Staff operate a delivery robot's main switch, reset button and brake-release key, and plug in a charger, at the back of its base. Design the panel that holds these four units behind a hatch in the plastic skirt.

Datum: the panel's outer face, its foot on the chassis floor, y from the robot's middle.

- Four units with 22 mm threaded necks, 58 mm above the floor plate, at y = -58, -25, 7 and 50. The one at 50 is the main switch, whose body behind the panel is 44 mm square; the key is at 7.
- The tallest knob stands 10 mm proud. The skirt's outermost edge is 10.5 mm outside the datum face.
- Hatch: 160 x 56 mm, centred on the units' line.
- The floor plate has two 5.5 mm holes 16 mm behind the face, at y = ±60, with screws from below.
- Plugging in pushes with up to 100 N.
- 300 a year.

An angle with a short foot is the simplest thing that stands up behind a hatch. I laser cut it from 2 mm S235 and bend it once. A push of 100 N at 58 mm gives 5.8 N m at the bend, and over the 180 mm width that is about 48 MPa.

The panel is 180 mm wide and 98 mm high, so it reaches past the hatch on every side and no gap shows at its edges. The four holes are 22.3 mm for the 22 mm necks. The main switch's body spans y = 28 to 72, which sets it apart from the key next to it and still leaves 18 mm to the panel's edge.

The foot runs 28 mm inward. Two M5 clinch nuts are pressed into it from above, so the panel comes off from below without a second spanner. It is powder coated, because staff see and touch it.

The part in FreeCAD (millimetres):

```python
"""Service panel. Its origin lies at the foot of its outer face."""

import math

import FreeCAD as App
import Part
from FreeCAD import Vector

PANEL_X, PANEL_T, PANEL_W, PANEL_TOP, PANEL_FOOT, PANEL_SCREW = 425, 2, 180, 160, 28, (16, 60)  # its switches stay within the skirt
HATCH_Z = 120
BARREL_D = 22
SOCKET_Y = -58
BUTTON_YS = (-25, 7)
SWITCH_Y = 50
FLOOR_Z = 59
FLOOR_T = 3
FLOOR_TOP = FLOOR_Z + FLOOR_T
CLINCH_HOLE = {3: 4.2, 4: 5.4, 5: 6.4}
SIDES = (-1, 1)


def rounded_line(points, radii):
    """The edges of a polyline with an arc at each inner corner."""
    edges = []
    start = points[0]
    for a, p, b, radius in zip(points, points[1:], points[2:], radii):
        u = (a - p).normalize()
        v = (b - p).normalize()
        half = u.getAngle(v) / 2
        reach = radius / math.tan(half)
        middle = p + (u + v).normalize() * (radius / math.sin(half) - radius)
        edges.append(Part.LineSegment(start, p + u * reach).toShape())
        edges.append(Part.Arc(p + u * reach, middle, p + v * reach).toShape())
        start = p + v * reach
    edges.append(Part.LineSegment(start, points[-1]).toShape())
    return edges


def bent_section(points, t, r):
    """The section of a bent sheet: one face runs through the points, the metal lies to their left, r is the inner radius."""
    face = [Vector(x, 0, z) for x, z in points]
    ways = [(b - a).normalize() for a, b in zip(face, face[1:])]
    left = [Vector(-w.z, 0, w.x) for w in ways]
    back = [p + (m + n) * (t / (1 + m.dot(n))) for p, m, n in zip(face, left[:1] + left, left + left[-1:])]
    outer = [a.cross(b).y < 0 for a, b in zip(ways, ways[1:])]
    edges = rounded_line(face, [r + t * k for k in outer])
    edges.append(Part.LineSegment(face[-1], back[-1]).toShape())
    edges += rounded_line(back[::-1], [r + t * (not k) for k in outer[::-1]])
    edges.append(Part.LineSegment(back[0], face[0]).toShape())
    return Part.Face(Part.Wire(edges))


PANEL_SCREWS = [(PANEL_X - PANEL_SCREW[0], b * PANEL_SCREW[1]) for b in SIDES]
PANEL_YS = (SOCKET_Y, *BUTTON_YS, SWITCH_Y)

section = bent_section([(-PANEL_FOOT, 0), (0, 0), (0, PANEL_TOP - FLOOR_TOP)], PANEL_T, PANEL_T)
section.translate(Vector(0, -PANEL_W / 2, 0))
panel = section.extrude(Vector(0, PANEL_W, 0))

top_corners = [
    e for e in panel.Edges
    if abs(e.CenterOfMass.z - (PANEL_TOP - FLOOR_TOP)) < 1e-3
    and abs(abs(e.CenterOfMass.y) - PANEL_W / 2) < 1e-3
]
panel = panel.makeFillet(5, top_corners)

holes = [
    Part.makeCylinder(BARREL_D / 2 + 0.15, 3 * PANEL_T, Vector(-2 * PANEL_T, y, HATCH_Z - FLOOR_TOP), Vector(1, 0, 0))
    for y in PANEL_YS
]
holes += [
    Part.makeCylinder(CLINCH_HOLE[5] / 2, 3 * PANEL_T, Vector(x - PANEL_X, y, -PANEL_T))
    for x, y in PANEL_SCREWS
]
panel = panel.cut(holes)

result = panel
Part.show(result)
```
